The head of a 115 g toy figure is two helmet shells on a core piece, which also shows as neck, jaw and ears. Design that core. Heights are from the top of the shoulder beam, on the spine.

- Below: a hole through the 10 mm beam, 7.3 mm bore, with an 8 mm mouth, 0.85 mm deep, at each face, and straight lands 2.3 to 3.9 mm from each face. The head turns in it by hand, stays where it is left, and stays true to the spine.
- The head must not come off when the figure is lifted by it.
- Helmet shells: a split peg from the front and one from the back, on one level axis at 15 mm. Each is 7.2 mm across, 7.6 mm over its pads, and enters 4.8 mm.
- Ears: at 11.5 mm height, inside helmet cut-outs of 5.25 mm radius. Each takes a system peg, 4.8 mm long, 7.2 mm across and 7.6 mm over its pads, with a 7.8 mm collar at its root.
- Jaw: below the front helmet shell, whose lower edge rises from 6.4 mm height at 12 mm before the spine to 10.3 mm at 5 mm.
- Smoke-clear, indoor use, falls from 0.8 m.
- Up to four mould slides; 50,000 a year.

Clear and tough means polycarbonate, which is stiff and dislikes lasting stress. That shapes the neck's peg, whose fingers stay sprung for good. I make it 8.9 mm long, so that it reaches the beam's far land and the beam keeps the head upright. The fingers are rooted 6.2 mm behind their pads, which makes them soft, and the pads stand only 0.12 mm outside the bore. The collar is a cove, so the roots have no notch.

The price is a light grip. I expect it to pull out at about 4 N, against a figure that weighs 0.115 × 9.8 = 1.1 N. This is to be tested.

Above the neck a small tower carries one bore from front to back, 10.6 mm long, so both helmet pegs fit without meeting. The ears are 5.1 mm in radius, 0.15 mm inside the cut-outs, and stand out to 14.2 mm. Jaw and neck are hollow, to keep the walls thin. They aren't even: the jaw's is 1.4 mm, but the neck's is 2.3 to 2.6 mm, as its core has to draw through the peg. The neck is thus slower to cool, and may show sinks.

Four slides form the two ears and both ends of the cross bore. The peg's core pin draws first, so that the fingers can bend in as they leave the mould.

The part in CadQuery (millimetres):

```python
"""Neck piece. Neck, jaw and ears in one, with the cross socket that both helmet shells plug into."""

from math import cos, radians, sin, tan
import cadquery as cq

PITCH = 10
MOUTH_D, MOUTH_DEEP, MOUTH_DRAFT = 8, 0.85, 3
BORE_D, LAND_AT, LAND_TO = 7.3, 2.3, 3.9  # the land that the pads press on has no draft
PEG_D, PEG_L, PEG_HOLLOW = 7.2, 4.8, 5  # the shank slides in the bore
COLLAR_D, COLLAR_H, COLLAR_RUN = 7.8, 0.7, 0.4
PAD_R, PAD_AT, PAD_L, PAD_RAMP, PAD_LEAD = 3.55, 3.2, 0.4, 0.8, 9
SPLIT_W, SPLIT_DRAFT = 1.8, 2
LONG_PAD_AT, LONG_SPLIT = 7.3, 6.2  # long fingers, rooted so far behind the pad, are soft enough for polycarbonate
LEAD = 0.3  # lead-in chamfer
DRAFT = 1
FINE_DRAFT = 0.55
HEAD_WALL = 1.4
SEAM_Y = 1  # the seam lies just behind the spine
CHEEK_PLANE = (9.6, 0.06, 0.125)
FRONT_CREST = [(0, 34.9), (7.3, 33.7), (14.3, 28.9), (17.7, 22), (18, 15), (15.5, 6.3), (14.1, 3.5)]  # |y| from the seam, z
FRONT_CHEEK = [(0, 28.2), (5.2, 26.8), (9, 24.3), (11.5, 20.5), (13, 15), (13.3, 6.3), (12.8, 3.5)]
JAW_LINE = [(-25, 5.7), (-12, 6.4), (-5, 10.3)]  # the visor's lower edge
HEAD_PEG_Z = 15
HEAD_PLAY = 0.15
EAR_Z, EAR_X, EAR_R, EAR_SOCKET = 11.5, 14.2, 5.1, 9
EAR_STEP_X, EAR_TIP_R = 12.4, 4.9
TOWER_Y, TOWER_FOOT, TOWER_R, NECK_R = 5.3, 9.4, 5.1, 4.7
NECK_PRELOAD = 0.12  # the neck's fingers stay sprung for good, and less than the others
CHIN_TOP, CHIN_FOOT, JAW_FOOT = (6, -14.5), (-12, 1.5), [(-10, 1.5), (-1, 6.8)]
CHIN_LAND, JAW_POCKET_Y, JAW_POCKET_W, NECK_HOLLOW_TOP = -14, -4.2, 17.6, 10.1
JAW_RIM = [*[(y, z - HEAD_PLAY) for y, z in JAW_LINE], (0.1 - EAR_R, EAR_Z + 0.7)]
LONG_PEG_L, LONG_ROOT = PEG_L - PAD_AT + LONG_PAD_AT, LONG_PAD_AT - LONG_SPLIT
SIDES = (1, -1)


def slope(angle):
    return tan(radians(angle))


def polar(r, angle):
    return r * cos(radians(angle)), r * sin(radians(angle))


def turned(points):
    """An outline of (radius, z) points turned about z."""
    return cq.Workplane("XZ").polyline(points).close().revolve(360, (0, 0, 0), (0, 1, 0))


def socket_side(depth):
    """Mouth and land of the system's socket as (radius, depth) points, down to depth."""
    r, mouth, entry = BORE_D / 2, MOUTH_D / 2 - MOUTH_DEEP * slope(MOUTH_DRAFT), BORE_D / 2 + (LAND_AT - MOUTH_DEEP) * slope(FINE_DRAFT)
    side = [(MOUTH_D / 2, 0), (mouth, MOUTH_DEEP), (entry, MOUTH_DEEP + mouth - entry)]
    return [*side, (r, LAND_AT), (r, LAND_TO), (r - (depth - LAND_TO) * slope(FINE_DRAFT), depth)]


def socket(depth):
    """A blind socket, from z = 0 down."""
    return turned([(0, 0), *[(r, -d) for r, d in socket_side(depth)], (0, -depth)])


def through_socket(length):
    """A socket with a mouth at each end, about z = 0."""
    top = length / 2
    side = socket_side(top)
    return turned([(0, top), *[(r, top - d) for r, d in side], *[(r, d - top) for r, d in side[-2::-1]], (0, -top)])


def pads(at, preload):
    """A peg's tip: two pads, toward +y and -y, each with a ramp behind and a long lead-in."""
    r, tip = PAD_R, at + PEG_L - PAD_AT
    out, nose = BORE_D / 2 + preload - r, r - (tip - LEAD - at - PAD_L) * slope(PAD_LEAD)
    pad = turned([(0, at - 2 * PAD_RAMP), (r - 2 * out, at - 2 * PAD_RAMP), (r, at), (r, at + PAD_L), (nose, tip - LEAD), (nose - LEAD, tip), (0, tip)])
    return pad.translate((0, out, 0)).union(pad.translate((0, -out, 0)))


def core_pin(length, root, foot=0):
    """The hollow of a peg, from its tip down to foot, with the split between its fingers unless root is None."""
    r = PEG_HOLLOW / 2
    hollow = turned([(0, foot), (r - (length - foot) * slope(FINE_DRAFT), foot), (r, length), (0, length)])
    if root is not None:
        w, knee = SPLIT_W / 2, root + SPLIT_W / 2
        tip = w + (length - knee) * slope(SPLIT_DRAFT)
        split = (
            cq.Workplane("YZ")
            .moveTo(-w, knee)
            .threePointArc((0, root), (w, knee))
            .lineTo(tip, length)
            .lineTo(-tip, length)
            .close()
            .extrude(MOUTH_D / 2 + LEAD, both=True)
        )
        hollow = hollow.union(split)
    return hollow


def faceted(facets, inset=0):
    """The convex body behind the facets, each a point and its outward normal."""
    body = cq.Workplane("XY").box(80, 80, 80)
    for point, normal in facets:
        normal = cq.Vector(normal).normalized()
        plane = cq.Plane(origin=cq.Vector(point) - normal * inset, normal=normal)
        body = body.cut(cq.Workplane(plane).rect(300, 300).extrude(300))
    return body


def half_width(plane, y, z):
    return plane[0] - plane[1] * abs(y) + plane[2] * z


def jaw_facets():
    top_z = FRONT_CREST[5][1]
    chin, foot = cq.Vector(*CHIN_TOP, top_z), cq.Vector(CHIN_TOP[0], *CHIN_FOOT)
    y = FRONT_CHEEK[5][0]
    cheek = cq.Vector(half_width(CHEEK_PLANE, y, top_z), SEAM_Y - y, top_z)
    corner = (foot - chin).cross(cheek - chin)
    (y0, z0), (y1, z1) = JAW_FOOT
    facets = [(chin, (0, foot.z - chin.z, chin.y - foot.y)), (foot, (0, 0, -1)), ((0, y0, z0), (0, z1 - z0, y0 - y1))]
    for s in SIDES:
        facets += [((s * chin.x, chin.y, chin.z), (s * corner.x, corner.y, corner.z)), ((s * cheek.x, cheek.y, cheek.z), (s, -CHEEK_PLANE[1], -CHEEK_PLANE[2]))]
    return facets


def neck_peg():
    """A peg with long fingers, on z = 0."""
    r, foot_z, top_z = PEG_D / 2, COLLAR_H + COLLAR_RUN, LONG_PAD_AT + PAD_L / 2
    tube = (
        cq.Workplane("XZ")
        .moveTo(COLLAR_D / 2, 0)
        .lineTo(0, 0)
        .lineTo(0, LONG_PEG_L - LEAD)
        .lineTo(r - (top_z - foot_z) * slope(FINE_DRAFT), top_z)
        .lineTo(r, foot_z)
        .tangentArcPoint((COLLAR_D / 2, 0), relative=False)  # its collar is a cove, so that the fingers' roots have no notch
        .close()
        .revolve(360, (0, 0, 0), (0, 1, 0))
    )
    return tube.union(pads(LONG_PAD_AT, NECK_PRELOAD)).cut(core_pin(LONG_PEG_L, LONG_ROOT))


neck = faceted([*jaw_facets(), ((0, CHIN_LAND, 0), (0, -1, 0))])
neck = neck.cut(faceted([*jaw_facets(), ((0, HEAD_WALL - TOWER_Y, TOWER_FOOT), (0, 1, -2 * slope(DRAFT)))], HEAD_WALL))
neck = neck.intersect(
    cq.Workplane("YZ")
    .polyline([*JAW_RIM[::-1], (JAW_RIM[0][0], 0), (0, 0), (0, JAW_RIM[-1][1])])
    .close()
    .extrude(EAR_X, both=True)
)

# the jaw is hollow under the ears
pocket = cq.Sketch().rect(JAW_POCKET_W, PITCH).vertices().fillet(0.6)
neck = neck.cut(
    cq.Workplane("XY", origin=(0, JAW_POCKET_Y + PITCH / 2, 0))
    .placeSketch(pocket)
    .extrude(EAR_Z, taper=DRAFT)
)

ear = [(EAR_R, EAR_STEP_X), (EAR_TIP_R, EAR_STEP_X + EAR_R - EAR_TIP_R), (EAR_TIP_R, EAR_X), (0, EAR_X)]
ears = turned([*[(r, -x) for r, x in ear[::-1]], *ear])
neck = neck.union(ears.rotate((0, 0, 0), (0, 1, 0), 90).translate((0, 0, EAR_Z)))

x, z = polar(TOWER_R, DRAFT)
foot = x + (HEAD_PEG_Z + z - TOWER_FOOT) * slope(DRAFT)
tower = (
    cq.Workplane("XZ")
    .moveTo(x, HEAD_PEG_Z + z)
    .threePointArc((0, HEAD_PEG_Z + TOWER_R), (-x, HEAD_PEG_Z + z))
    .lineTo(-foot, TOWER_FOOT)
    .lineTo(foot, TOWER_FOOT)
    .close()
    .extrude(TOWER_Y, both=True)
)
neck = neck.union(tower)
neck = neck.union(turned([(0, 0), (NECK_R, 0), (NECK_R + NECK_HOLLOW_TOP * slope(DRAFT), NECK_HOLLOW_TOP + 0.4), (0, NECK_HOLLOW_TOP + 0.4)]))

# the peg reaches through the shoulder beam, which keeps the head true to the spine
neck = neck.union(neck_peg().rotate((0, 0, 0), (1, 0, 0), 180))
neck = neck.cut(core_pin(LONG_PEG_L, None, -NECK_HOLLOW_TOP).rotate((0, 0, 0), (1, 0, 0), 180))

neck = neck.cut(through_socket(2 * TOWER_Y).rotate((0, 0, 0), (1, 0, 0), 90).translate((0, 0, HEAD_PEG_Z)))
for s in SIDES:
    neck = neck.cut(socket(EAR_SOCKET).rotate((0, 0, 0), (0, 1, 0), s * 90).translate((s * EAR_X, 0, EAR_Z)))

result = neck
```
